Between a gripper's wet gear room above and its dry motor room below lies this wall, which also carries the gearhead; 600 are needed a year. Down from its top face: the gearhead's 42 mm face is at 5 mm, with a 22 x 2 mm pilot, four M4 threads on a 32 mm circle and a 12 mm shaft that passes through and turns with 10.8 Nm, while the surrounding body offers a 72.2 mm seat at 4 mm with six M3 threads on a 64 mm circle, at 0, 60, 120, 180, 240 and 295 degrees, and, below it, a 55 mm bore. Racks sweep 0.5 mm above the top, the motor's leads must always arrive at the same angle, the six-wire one at 173 degrees, and whoever refits the gear, 20.8 mm across, needs a mark at 48 degrees to turn a tooth to.

This is a round plate with a skirt, sealed at its rim, shaft and screws, so it is turned from 6061, drilled and anodised.

The skirt is a 54.95 mm spigot with a groove 52.6 mm across and 2 mm wide. A 1.5 mm O-ring in it is squeezed by 0.3 mm against the 55 mm bore. The shaft passes a 19 mm seat for a lip seal. That seat and the 22 mm pilot bore can both be cut from below in one chucking, which keeps the seal true to the shaft.

The gearhead hangs on four M4 screws, and each has a recess for a small O-ring round it, since their holes lead from wet to dry. The torque puts only 10.8 / 0.016 / 4 = 170 N across each. All heads are countersunk flush, because the racks pass 0.5 mm above.

One of the six M3 holes stands at 295 degrees, not 300, so the deck fits one way only. The gearhead's four even screws still let it go on in four ways, though, and three of them put the leads 90 or 180 degrees out. So the end of the skirt has a dimple 1 mm across, 25.9 mm from the axis at 173 degrees, to which the motor's six-wire lead is turned. A dimple 12 mm from the axis, just outside the gear, is the timing mark.

The part in CadQuery (millimetres):

```python
"""Deck. The end of its skirt is z = 0."""

from math import cos, radians, sin
import cadquery as cq

EDGE = 0.3
LEAD_IN = 0.5
SEAL_BORE_D = 55
TIMING_MARK = (12, 48, 1.5)  # a tooth of the gear points at this dimple when the racks go on over it: radius, angle, diameter
LEAD_MARK = (25.9, 173, 1)  # the motor's six-wire lead is turned to this dimple in the skirt's end: radius, angle, diameter
DECK_Z = 85
DECK_D = 72
DECK_T = 4
DECK_SKIRT_Z = 75.5
DECK_SKIRT_BORE = 49
DECK_SCREW_R = 32
DECK_SCREW_ANGLES = (0, 60, 120, 180, 240, 295)  # one is out of step, so that the deck fits one way only
DECK_RING_Z = 78.5
SPIGOT_PLAY = 0.05
RING_GROOVE_D = 52.6
RING_GROOVE_W = 2
SCREW_RING_SEAT = (7.2, 0.75)  # diameter, depth
LIP_SEAL = (12, 19, 3)  # shaft, housing, width
GEARHEAD_FACE_Z = 80
GEARHEAD_PILOT = (22, 2)
GEARHEAD_SCREW_R = 16
THREADS = {2: (0.4, 2.2), 2.5: (0.45, 2.7), 3: (0.5, 3.4), 4: (0.7, 4.5), 5: (0.8, 5.5), 6: (1, 6.6)}
COUNTERSINK = 2.24  # ISO 10642 head, in diameters


def polar(r, angle):
    return r * cos(radians(angle)), r * sin(radians(angle))


def around(r, angles, turn=0):
    return [polar(r, a + turn) for a in angles]


def evenly(count, turn=0):
    return [turn + k * 360 / count for k in range(count)]


def turned(points):
    """A solid of revolution about Z from (radius, z) corners."""
    return cq.Workplane("XZ").polyline(points).close().revolve(360, (0, 0, 0), (0, 1, 0))


def ring_groove(r, z):
    return [(r, z - RING_GROOVE_W / 2), (RING_GROOVE_D / 2, z - RING_GROOVE_W / 2), (RING_GROOVE_D / 2, z + RING_GROOVE_W / 2), (r, z + RING_GROOVE_W / 2)]


SPIGOT_R = (SEAL_BORE_D - SPIGOT_PLAY) / 2
DECK_H = DECK_Z - DECK_SKIRT_Z
DECK_SEAT = DECK_H - DECK_T
DECK_FACE = GEARHEAD_FACE_Z - DECK_SKIRT_Z


def deck_bores():
    """As (radius, z), from the underside up: the skirt, the seat of the gearhead's pilot, the seat of the lip seal."""
    skirt, pilot, seal, step = DECK_SKIRT_BORE / 2, GEARHEAD_PILOT[0] / 2, LIP_SEAL[1] / 2, DECK_FACE + GEARHEAD_PILOT[1] + 0.2
    return [(skirt + EDGE, 0), (skirt, EDGE), (skirt, DECK_FACE), (pilot + EDGE, DECK_FACE), (pilot, DECK_FACE + EDGE), (pilot, step),
            (seal, step), (seal, DECK_H - LEAD_IN), (seal + 0.2, DECK_H)]


rim, gearhead_screws, (mark_r, mark_angle, mark_d) = DECK_D / 2, around(GEARHEAD_SCREW_R, evenly(4)), TIMING_MARK
lead_r, lead_angle, lead_d = LEAD_MARK

deck = turned([(SPIGOT_R - LEAD_IN, 0), (SPIGOT_R, 2 * LEAD_IN), *ring_groove(SPIGOT_R, DECK_RING_Z - DECK_SKIRT_Z), (SPIGOT_R, DECK_SEAT),
               (rim - EDGE, DECK_SEAT), (rim, DECK_SEAT + EDGE), (rim, DECK_H), *deck_bores()[::-1]])
deck = (
    deck.faces(">Z").workplane(origin=(0, 0, DECK_H))
    .pushPoints(around(DECK_SCREW_R, DECK_SCREW_ANGLES))
    .cskHole(THREADS[3][1], 3 * COUNTERSINK, 90)
    .faces(">Z").workplane(origin=(0, 0, DECK_H))
    .pushPoints(gearhead_screws)
    .cskHole(THREADS[4][1], 4 * COUNTERSINK, 90)
)

ring_seats = (
    cq.Workplane("XY", origin=(0, 0, DECK_FACE))
    .pushPoints(gearhead_screws)
    .circle(SCREW_RING_SEAT[0] / 2)
    .extrude(SCREW_RING_SEAT[1])
)
timing_mark = cq.Solid.makeCone(mark_d / 2, 0, mark_d / 2, cq.Vector(*polar(mark_r, mark_angle), DECK_H), cq.Vector(0, 0, -1))
lead_mark = cq.Solid.makeCone(lead_d / 2, 0, lead_d / 2, cq.Vector(*polar(lead_r, lead_angle), 0), cq.Vector(0, 0, 1))

result = deck.cut(ring_seats).cut(cq.Workplane(obj=timing_mark)).cut(cq.Workplane(obj=lead_mark))
```
